A coreless motor needs a pinion for the first step of a small servo's gear train. Measure from the motor's front face. A nose of 2.4 mm stands out 0.6 mm, and the plain 0.8 mm shaft ends at 1.7 mm. The motor is put in with the pinion on it, through the hole that seats its nose. That hole is 2.32 mm wide between its ribs and 1.05 mm deep.

The pinion drives a 30-tooth acetal wheel at a ratio of 30:9. The wheel has module 0.15, a 25° pressure angle and a profile shift of −0.1. Its axis is 2.925 mm away, and its teeth lie between 2.15 and 2.85 mm from the motor's face. It can float 0.2 mm further out, or 0.32 mm at the limits of the moulded sizes.

The motor stalls at 0.5 mN·m and runs at about 22,500 rpm. The pinion must not slip on the shaft, including after storage at 60 °C and in damp air. It runs greased. Quantity: 200,000 a year.

Nine teeth of module 0.15 have a root only 1.0 mm across. Running the 0.8 mm shaft through them would leave 0.1 mm of plastic, so I keep the teeth solid and place them beyond the shaft's end. A 2 mm hub behind them carries the bore and clears the nose's hole by 0.15 mm all round.

The toothed part is 1.1 mm long and covers the wheel when that floats 0.2 mm outward. At 0.32 mm, 0.12 mm of the wheel's face runs past the end, which leaves 0.58 mm to carry the 0.74 N at stall. The hub is another 1.1 mm and stops 0.25 mm short of the motor's nose. Its blind bore is 0.85 mm deep, 0.01 mm tight on the shaft, with six crush ribs. After the chamfers only 0.65 mm grips. That is the weak point, and its hold at 60 °C needs a test.

Because of that short grip I choose acetal, which damp air hardly softens; nylon would take up water and relax. It is injection moulded through one gate in the middle of the free end, where the mark touches nothing.

The model, in CadQuery:

```python
"""Motor pinion. Solid teeth on a hub that is pressed onto the end of the shaft. Origin in the middle of the toothed end, 3.05 mm from the motor's front face; z points back to the motor."""

import math
import cadquery as cq

WALL = 1.05
DRAFT = 0.6
DECK = 12.3  # top of the wall that seats the motor's nose, above the servo's base
CEILING = DECK - WALL  # the motor's front face
END_PLAY = 0.2  # float of a wheel along its axle; with the moulded sizes it lies between 0.08 and 0.32
ROOM = 0.15  # between what must not meet when the case is screwed shut
CRUSH, RIB_D, RIBS = 0.04, 0.2, 6  # crush ribs of the press fits, 0.08 tight across
LEAD_IN = 0.1
AXLE_PITCH = 4.2  # centre distance of the last three meshes
MESHES = [  # module, pinion, wheel, shift, face, centres
    (0.15, 9, 30, 0.1, 0.7, 2.925),
    (0.15, 10, 41, 0.1, 0.6, 3.825),
    (0.2, 11, 31, 0.3, 1.05, AXLE_PITCH),
    (0.2, 13, 29, 0.2, 1.7, AXLE_PITCH),
    (0.25, 11, 23, 0.1, 2.95, AXLE_PITCH),
]
FACES = [face for module, pinion, wheel, shift, face, centres in MESHES]
PRESSURE_ANGLE, BACKLASH, ROOT_GAP = 25, 0.03, 0.04
WHEEL_GAP = END_PLAY + ROOM
STACK = [DECK + ROOM + sum(face + WHEEL_GAP for face in FACES[1:k]) for k in range(1, len(MESHES))]
LEVELS = [STACK[1], *STACK]  # underside of each mesh's wheel, above the servo's base; the first is the wheel that this pinion drives
FIRST_GEAR_TOP = LEVELS[0] + FACES[0]
MOTOR_SHAFT_D = 0.8
MOTOR_SHAFT_L = 1.7
PINION_TOP, PINION_FACE, PINION_HUB_D, PINION_HUB_H = FIRST_GEAR_TOP + END_PLAY, 1.1, 2, 1.1
PINION_PRESS = 0.01  # its bore is this tight between the crush ribs, and ends short of the teeth


def polar(radius, degrees):
    return radius * math.cos(math.radians(degrees)), radius * math.sin(math.radians(degrees))


def mouth(d, z, size=LEAD_IN):
    """A lead-in chamfer for a hole of diameter d that opens up at height z."""
    return cq.Workplane(obj=cq.Solid.makeCone(d / 2 - size, d / 2 + size, 2 * size, pnt=cq.Vector(0, 0, z - 2 * size)))


def ribbed_bore(d, play, bottom, depth):
    """A press fit for a shaft of diameter d: crush ribs take up the scatter, so that the hub hardly stretches."""
    plane = cq.Plane.XY(origin=(0, 0, bottom))
    ribs = (
        cq.Workplane(plane)
        .polarArray((d + RIB_D) / 2 - CRUSH, 0, 360, RIBS)
        .circle(RIB_D / 2)
        .extrude(depth)
    )
    return cq.Workplane(plane).circle((d + play) / 2).extrude(depth).cut(ribs)


def root_radius(module, teeth, shift):
    return module * (teeth / 2 - 1 + shift) - ROOT_GAP


def tip_radius(module, teeth, shift):
    return module * (teeth / 2 + 1 + shift)


def gear_outline(module, teeth, shift, turn):
    """Involute teeth with round roots; the middle of one tooth lies at the angle turn."""
    pressure = math.radians(PRESSURE_ANGLE)
    base = module * teeth / 2 * math.cos(pressure)
    root, tip = root_radius(module, teeth, shift), tip_radius(module, teeth, shift)
    foot = max(base, root + 0.35 * module)
    flank = (foot, foot + 0.45 * (tip - foot), tip)
    step = 360 / teeth

    def half_tooth(radius):
        roll = math.acos(base / radius)
        at_pitch = (math.pi / 2 + 2 * shift * math.tan(pressure) - BACKLASH / module / 2) / teeth
        return math.degrees(at_pitch + math.tan(pressure) - pressure - math.tan(roll) + roll)

    gear = cq.Workplane("XY").moveTo(*polar(foot, turn - half_tooth(foot)))
    for k in range(teeth):
        middle = turn + k * step
        rising = [polar(r, middle - half_tooth(r)) for r in flank]
        falling = [polar(r, middle + half_tooth(r)) for r in reversed(flank)]
        gear = (
            gear.threePointArc(*rising[1:])
            .lineTo(*falling[0])
            .threePointArc(*falling[1:])
            .threePointArc(polar(root, middle + step / 2), polar(foot, middle + step - half_tooth(foot)))
        )
    return gear.close()


def pinion_outline(mesh, toward):
    """The pinion of a mesh, with a tooth toward its wheel."""
    module, teeth, wheel, shift, face, centres = mesh
    return gear_outline(module, teeth, shift, toward)


height, floor = PINION_FACE + PINION_HUB_H, PINION_TOP - CEILING - MOTOR_SHAFT_L
hub = (
    cq.Workplane("XY", origin=(0, 0, PINION_FACE))
    .circle(PINION_HUB_D / 2)
    .extrude(PINION_HUB_H, taper=-DRAFT)
)
result = (
    pinion_outline(MESHES[0], 180)
    .extrude(PINION_FACE)
    .union(hub)
    .cut(ribbed_bore(MOTOR_SHAFT_D, -PINION_PRESS, floor, height - floor))
    .cut(mouth(MOTOR_SHAFT_D - PINION_PRESS, height))
)
```
